A clamp's piston must be fixed to its rod and slowed before it strikes the end cap; one piece is to do both jobs. Measured from its seat on the piston, the rod's M10 thread stands out 13 mm. At the end of the stroke a 20 mm lip seal in the cap lies with its lip 6.6 mm from that seat, and air must be trapped for at least the last 7 mm of travel. Behind the seal the cap has a 22 mm bore reaching 19 mm from the seat. The piece is tightened to 10 N m with the cylinder tube already on, so a tool can come only from the end. Opening air pulls with 2.2 kN. We build 2,000 clamps a year.

Nut and cushion plug are both round and coaxial, so this is one turned piece. 7075-T6 keeps the moving mass low and still gives a strong thread. The M10 thread runs right through and engages the rod over about 11 mm.

The outside is 20 mm, to suit the seal. The length is 18 mm, and the last 4 mm taper to 17 mm so that the lip opens gently instead of being cut. Full diameter therefore reaches 14 mm from the seat, and the seal is closed for the last 14 − 6.6 = 7.4 mm. The tip stays 1 mm inside the cap's 22 mm bore.

A slot 3 mm wide and 3 mm deep crosses the tip for a driver that comes down the tube. At 10 N m its sides bear about 60 MPa, which this alloy takes without marking.

The model, in build123d:

```python
"""Cushion spigot."""

from build123d import *

M10 = (10, 1.5, 8.5)
LEAD_IN = 0.4  # chamfer at the mouths of holes
CUSHION_D = 20
CUSHION_L = 18
CUSHION_SLOT = 3
CUSHION_NOSE = (4, 1.5)
ON_FLOOR = (Align.CENTER, Align.CENTER, Align.MIN)


def turned(*points):
    """A round body about Z from its half section (radius, z)."""
    with BuildPart() as body:
        with BuildSketch(Plane.XZ):
            Polygon(*points, align=None)
        revolve(axis=Axis.Z)
    return body.part


def bore(at, outward, *steps, mouth=LEAD_IN):
    """Cuts a stepped hole (diameter, depth), with a chamfered mouth, into the part being built."""
    points, top = [(0, 0), (steps[0][0] / 2 + mouth, 0)], mouth
    for d, depth in steps:
        points += [(d / 2, -top), (d / 2, -depth)]
        top = depth
    add(Plane(at, z_dir=outward).location * turned(*dict.fromkeys(points), (0, -top)), mode=Mode.SUBTRACT)


r = CUSHION_D / 2
with BuildPart() as part:
    add(turned((0, 0), (r - LEAD_IN, 0), (r, LEAD_IN), (r, CUSHION_L - CUSHION_NOSE[0]), (r - CUSHION_NOSE[1], CUSHION_L), (0, CUSHION_L)))
    bore((0, 0, 0), (0, 0, -1), (M10[0], CUSHION_L))
    with Locations((0, 0, CUSHION_L - CUSHION_SLOT)):
        Box(CUSHION_D, CUSHION_SLOT, CUSHION_SLOT, align=ON_FLOOR, mode=Mode.SUBTRACT)

result = part.part
```
